A contactor's magnet coil is wound on this part, which also guides the moving armature. The datum is the fixed core's yoke; heights go up from it, x and y from the middle.

- Core and armature have a middle leg 24 (x) × 16 (y) and outer legs 24 × 8 at y = ±21. The armature's middle leg ends at height 19 when open and 12 when closed.
- Coil: 2100 turns of 0.2 mm wire, between the outer legs.
- Two housing halves, 56.5 × 60, meet here. The lower one's rim is at height 21. Dowels of 5.5 mm pass at (34, 14) and (−34, −14).
- Four flat terminals, 0.8 thick with 2.1 mm holes, sit at x = ±21.5, y = ±19.5. Coil leads rise at x = −21.5, y = ±23.5.
- A return spring of up to 9 N rests on top.
- Hot coil, flame class V0, 1,200 a year.

One moulding does three jobs: spool, guide and terminal carrier. Glass-filled PBT V0 keeps its shape beside a hot coil.

The tube has 1.5 mm walls and a winding room about 19 mm long and 6 mm deep. The wire's copper takes 2100 × 0.0314 = 66 mm² of its 115 mm². The bore tapers from both ends to 24.4 × 16.4 mm, so the legs have 0.2 mm a side at the narrowest. The tube reaches height 23: the open armature still stands 4 mm deep and never leaves its guide. A 0.8 mm chamfer leads it in.

The upper flange is 2 mm thick and fills the joint between the housing halves, which clamps it. Windows pass the outer legs, and four studs are hot formed over the terminals.

Two mould slides form the winding room. Tube and cheeks fall away by up to 0.3 mm from where the slides meet, so they draw off freely.

CAD program (build123d, mm):

```python
"""Coil bobbin. z points up; the brief's datum, the upper face of the core's yoke, is at z = 12.5."""

import math
from build123d import *

DRAFT = 1
WALL = 2.5
CHAMBER_PITCH = 18
MAGNET_BOX = 60
CONTACTOR_W = 3 * CHAMBER_PITCH + WALL
EARS, EAR_D = [(34, 14), (-34, -14)], 8.5  # the dowels pass through these ears
DOWEL_D = 5.5
CORE_LEG = 16
CORE_WINDOW = 9
CORE_YOKE = 8
CORE_STACK = 24
BOBBIN_LEAD = 0.8
CORE_L = CORE_LEG + 2 * (CORE_WINDOW + CORE_YOKE)
PAD_SEAT = 2
BOBBIN_H = 21
BOBBIN_T = 2
BOBBIN_WALL = 1.5
COIL_BUILD = 6
CROWN = 0.3  # the bobbin's cheeks and tube fall away by this much from where its two slides meet
SPADE_T = 0.8
SPADE_X = 21.5
STAKE_Y = 19.5
COIL_LEAD_Y = 23.5
SPADE_STAKE = (2, 3.4, 0.8)  # shank, head and its height
CORE_Z = WALL + PAD_SEAT
RIM_Z = CORE_Z + CORE_YOKE + BOBBIN_H
SKIRT_Z = RIM_Z + BOBBIN_T
UP = (Align.CENTER, Align.CENTER, Align.MIN)
CUT = Mode.SUBTRACT


def block(xs, ys, zs, mode=Mode.ADD, at=((0, 0),)):
    """A box between two x, two y and two z, at each place."""
    with Locations(*[(x + min(xs), y + min(ys), min(zs)) for x, y in at]):
        Box(abs(xs[1] - xs[0]), abs(ys[1] - ys[0]), abs(zs[1] - zs[0]), align=Align.MIN, mode=mode)


def about(size, middle=0):
    return middle - size / 2, middle + size / 2


def boss(d, zs, at=((0, 0),), mode=Mode.ADD):
    with Locations(*[(x, y, min(zs)) for x, y in at]):
        Cylinder(d / 2, abs(zs[1] - zs[0]), align=UP, mode=mode)


def drill(d, zs, at=((0, 0),)):
    boss(d, zs, at, CUT)


def pad(w, h, r, zs, mode=Mode.ADD, at=((0, 0),)):
    """A rectangle with round corners, extruded between two z."""
    with BuildSketch(Plane.XY.offset(min(zs))) as outline:
        with Locations(*at):
            RectangleRounded(w, h, r)
    extrude(outline.sketch, abs(zs[1] - zs[0]), mode=mode)


def pointing(zs, at):
    return Locations(*[Location((x, y, zs[0]), (180 * (zs[1] < zs[0]), 0, 0)) for x, y in at])


def drafted_pad(w, h, r, zs, mode=Mode.ADD, at=((0, 0),), angle=DRAFT):
    """A pad of that size at the first z, narrowing toward the second."""
    with BuildSketch(mode=Mode.PRIVATE) as outline:
        RectangleRounded(w, h, r) if r else Rectangle(w, h)
    body = extrude(outline.sketch, abs(zs[1] - zs[0]), taper=angle, mode=Mode.PRIVATE)
    with pointing(zs, at):
        add(body, mode=mode)


def drafted_boss(d, zs, at=((0, 0),), mode=Mode.ADD):
    """A boss of that diameter at the second z, widening toward the first."""
    height = abs(zs[1] - zs[0])
    with pointing(zs, at):
        Cone(d / 2 + height * math.tan(math.radians(DRAFT)), d / 2, height, align=UP, mode=mode)


def profile(plane, points, r=0):
    """A closed outline on a plane, its corners rounded by r."""
    area = sum(a[0] * b[1] - b[0] * a[1] for a, b in zip(points, points[1:] + points[:1]))
    with BuildSketch(plane) as outline:
        Polygon(*(points if area > 0 else points[::-1]), align=None)
        if r:
            fillet(outline.vertices(), r)
    return outline.sketch


def corners(w, h=None, middle=(0, 0)):
    return [(middle[0] + i * w / 2, middle[1] + j * (h or w) / 2) for i in (-1, 1) for j in (-1, 1)]


def screw_ears(zs, d=EAR_D, web=3):
    drafted_boss(d, zs, EARS)
    drafted_pad(7, web, 0, zs, at=[(x - math.copysign(4, x), y) for x, y in EARS])


def stake(sizes, grip, formed):
    """A moulded stud through a sheet: with its head hot formed, or as it leaves the mould."""
    shank, d, h = sizes
    with BuildPart() as p:
        boss(shank, (0, grip))
        boss(d, (grip, grip + h)) if formed else boss(shank, (grip, grip + h * (d / shank) ** 2))
    return p.part


CHEEK_REACH = MAGNET_BOX / 2 - WALL - 1
COIL_EYE = (CORE_STACK + 0.6 + 2 * BOBBIN_WALL, CORE_LEG + 0.6 + 2 * BOBBIN_WALL, BOBBIN_WALL)
COIL_ZS = (RIM_Z - BOBBIN_H + BOBBIN_WALL, RIM_Z - CROWN)
COIL_OUTSIDE = (COIL_EYE[0] + 2 * COIL_BUILD, COIL_EYE[1] + 2 * COIL_BUILD, COIL_EYE[2] + COIL_BUILD)
COIL_LEADS, SPADE_STAKES = [(-SPADE_X, y) for y in about(2 * COIL_LEAD_Y)], corners(2 * SPADE_X, 2 * STAKE_Y)
formed = True

foot, ridge = RIM_Z - BOBBIN_H, [(-CHEEK_REACH, CROWN), (0, 0), (CHEEK_REACH, CROWN)]
with BuildPart() as tube:
    extrude(profile(Plane.XY, [(way * (COIL_EYE[0] / 2 - fall), way * y) for way in (1, -1) for y, fall in ridge]), RIM_Z)
    block(about(CONTACTOR_W), about(COIL_EYE[1]), (foot, RIM_Z), Mode.INTERSECT)
    fillet([e for e in tube.edges().filter_by(Axis.Z) if abs(e.center().Y) > 1], COIL_EYE[2])
with BuildPart() as p:
    pad(*COIL_OUTSIDE[:2], 3, (foot, COIL_ZS[0]))
    block(about(COIL_OUTSIDE[0]), about(2 * CHEEK_REACH), (COIL_ZS[1], RIM_Z))
    extrude(profile(Plane.YZ, [(way * y, z + way * fall) for way, z in zip((-1, 1), COIL_ZS) for y, fall in ridge]), CONTACTOR_W, both=True, mode=CUT)
    add(tube)
    pad(CONTACTOR_W, MAGNET_BOX, 4, (RIM_Z, SKIRT_Z))
    screw_ears((RIM_Z, SKIRT_Z))
    for end in (foot, SKIRT_Z):
        drafted_pad(CORE_STACK + 0.8, CORE_LEG + 0.8, 0.6, (end, (foot + SKIRT_Z) / 2), CUT)
    chamfer(p.faces().sort_by(Axis.Z)[-1].inner_wires()[0].edges(), BOBBIN_LEAD)
    pad(CORE_STACK + 2, CORE_YOKE + 2, 0.8, (COIL_ZS[1], SKIRT_Z), CUT, [(0, y) for y in about(CORE_L - CORE_YOKE)])
    drill(DOWEL_D, (RIM_Z, SKIRT_Z), EARS)
    drill(4, (COIL_ZS[1], SKIRT_Z), COIL_LEADS)  # room round each soldered lead
    with Locations(*[(x, y, SKIRT_Z) for x, y in SPADE_STAKES]):
        add(stake(SPADE_STAKE, SPADE_T, formed))

result = p.part
```
